Each pair of spoked wheels on our robot needs its inboard side closed, so that debris and an opponent's parts stay out of the spokes. The cover turns with the wheels, but drive torque takes another path.

Distances run inboard from the wheel's rim face.

- Tyre: 203 mm diameter. The cover must never touch the floor.
- Hub flange: 60 mm diameter, its face at 5 mm, with a 24 mm spigot that points to the wheels.
- Four 12 mm sleeves stand on the flange, on a 45 mm circle at 45 degrees to the axes, and run out through the wheels.
- Bearing housing, standing still: 86 mm diameter, its cap at 12.2 mm, screw heads out to 8.9 mm.
- Chassis wall: 45 mm.

Speed is 55 rpm. Dry, dusty hall. Make two a year, light and cheap.

With no torque to carry, the disc can be wood. I rout it from 18 mm plywood in one set-up, drill the screw hole from the edge afterwards, and paint it.

At 194 mm diameter it closes the spokes and stays 4.5 mm inside the tread. The gap between hub flange and rim is 5 mm, so the middle is a 5 mm web that fills it and is held there. The full 18 mm there would foul the flange and the bearing housing, so a pocket 92 mm wide and 13 mm deep goes over both. It leaves 3 mm round the housing and 3.9 mm over the screw heads. The pocket's wall overlaps the capped housing by 5.8 mm, so dirt has no straight way in.

The bore is 24.2 mm and centres on the spigot. Four 12.3 mm holes let the sleeves through, so the bolts clamp metal and do not crush the web. There is also a countersunk pilot hole for a small screw in the rim.

CAD program (FreeCAD, mm):

```python
"""Drive disc. z runs inboard from the face that lies against the wheel."""

import math

import FreeCAD as App
import Part
from FreeCAD import Vector

PILOT_DEPTH = 16
SMALL_PILOT, SMALL_COUNTERSINK = 2, 6  # for 3 mm wood screws
HUB_SPIGOT = 24
WHEEL_CIRCLE, WHEEL_BOLT_ANGLES = 45, (45, 135, 225, 315)
DISC_D, DISC_THICK, DISC_SCREW_ANGLE = 194, 18, 145
DISC_POCKET, DISC_WEB = 92, 5  # the disc reaches over the bearing housing
SLEEVE_HOLE = 12.3


def polar(r, degrees):
    return Vector(r * math.cos(math.radians(degrees)), r * math.sin(math.radians(degrees)), 0)


WHEEL_BOLTS = [polar(WHEEL_CIRCLE / 2, a) for a in WHEEL_BOLT_ANGLES]
DISC_SCREW = polar(DISC_D / 2, DISC_SCREW_ANGLE) + Vector(0, 0, DISC_THICK / 2)

disc = Part.makeCylinder(DISC_D / 2, DISC_THICK)
disc = disc.cut(Part.makeCylinder(DISC_POCKET / 2, DISC_THICK, Vector(0, 0, DISC_WEB)))
disc = disc.cut(Part.makeCylinder(HUB_SPIGOT / 2 + 0.1, DISC_THICK + 2, Vector(0, 0, -1)))
for bolt in WHEEL_BOLTS:
    disc = disc.cut(Part.makeCylinder(SLEEVE_HOLE / 2, DISC_THICK + 2, bolt - Vector(0, 0, 1)))

# 90 degree countersink, so it is as deep as its radius
inward = polar(-1, DISC_SCREW_ANGLE)
pilot = Part.makeCylinder(SMALL_PILOT / 2, PILOT_DEPTH, DISC_SCREW, inward)
countersink = Part.makeCone(SMALL_COUNTERSINK / 2, 0, SMALL_COUNTERSINK / 2, DISC_SCREW, inward)
disc = disc.cut(pilot.fuse(countersink))

result = disc
Part.show(result)
```
